- Carries the free-turning crank of a robot's levelling linkage, overhung from the lower arm at the elbow.
- Datum: the crank's near face, with z into the crank, in mm.
- Arm: bore 100 up to z −5. The shaft goes in from inside the arm; its seat there is at z −109, with eight M8 threads on a 126 circle. A 152 bore leads to it.
- Crank: z 0 to 110, on taper roller bearings 32016 (80 bore, 29 wide) at z 22 to 51 and 59 to 88, with a spacer between. A seal for 100 diameter runs at z 2 to 14.
- An M80 × 2 nut, 15 wide, clamps the bearings. They are fitted by hand.
- Load: a few kN in work; 93 kN in a runaway, square to the shaft, in the plane z −58.
- The arm's inside is full of grease, which must not get out.
- Each kilogram here loads the shoulder.
- Wanted: 300 a year.

The highest stress is where the shaft steps down to the bearings. At z 22 the runaway bends it with 93 kN × 80 mm = 7.4 kN m. An 80 diameter with a 50 bore has 42,600 mm³, so the stress is about 175 MPa, with more at the corner. Hardened 42CrMo4 carries that.

The bore runs right through. It takes out 3.5 kg and costs only 15% of the section at the bearings. Its inner end is wide enough for a standard 50 sealing cap, and sealant under the head closes the other way out for the grease.

The body is 100 where it sits in the arm and under the seal. Its shoulder at z 22 takes the nut's clamping through both cones and the spacer. Body and bearing seats are ground 0.02 under size, to go together by hand.

The head, 148 across and 14 thick, passes the 152 bore and pulls up against the arm from inside with eight counterbored M8 screws. The piece is turned, drilled, hardened and ground.

CAD program (CadQuery, mm):

```python
"""Stub shaft."""

import cadquery as cq

SLIDING = 0.02  # the play of a bearing ring that is pushed home by hand
PIVOT_GAP = 5
PIN_HEAD = 14

# the crank pivot
bore, body, head = 80, 100, 148
wide, inset, nut_wide, anchor = 110, 22, 15, 104

edge = 0.8

# Both cones slide on, so that the pin goes in by hand; the nut clamps them, their spacer and its shims against its shoulder.
under, nut = -PIVOT_GAP - anchor, wide - inset
start, end = under - PIN_HEAD, nut + nut_wide + 2

r_head = head / 2
r_body = (body - 0.02) / 2
r_seat = (bore - SLIDING) / 2
r_nut = bore / 2
r_inside = 50 / 2  # a cap in its bore and sealant under its head keep the elbow's grease in

# (radius, z) points of the turned faces. Standing corners are chamfered.
outside = [
    (r_head - edge, start),
    (r_head, start + edge),
    (r_head, under - edge),
    (r_head - edge, under),
    (r_body, under),
    (r_body, inset - edge),
    (r_body - edge, inset),
    (r_seat, inset),
    (r_seat, nut - 6),
    (r_nut, nut - 6),
    (r_nut, end - edge),
    (r_nut - edge, end),
]
inside = [
    (r_inside + edge, start),
    (r_inside, start + edge),
    (r_inside, end - edge),
    (r_inside + edge, end),
]

result = (
    cq.Workplane("XZ")
    .polyline(outside + inside[::-1])
    .close()
    .revolve(360, (0, 0, 0), (0, 1, 0))
    # counterbored clearance holes for the head screws
    .faces("<Z")
    .workplane(origin=(0, 0, start))
    .polarArray(126 / 2, 22.5, 360, 8)
    .cboreHole(9, 15, 8, PIN_HEAD)
)
```
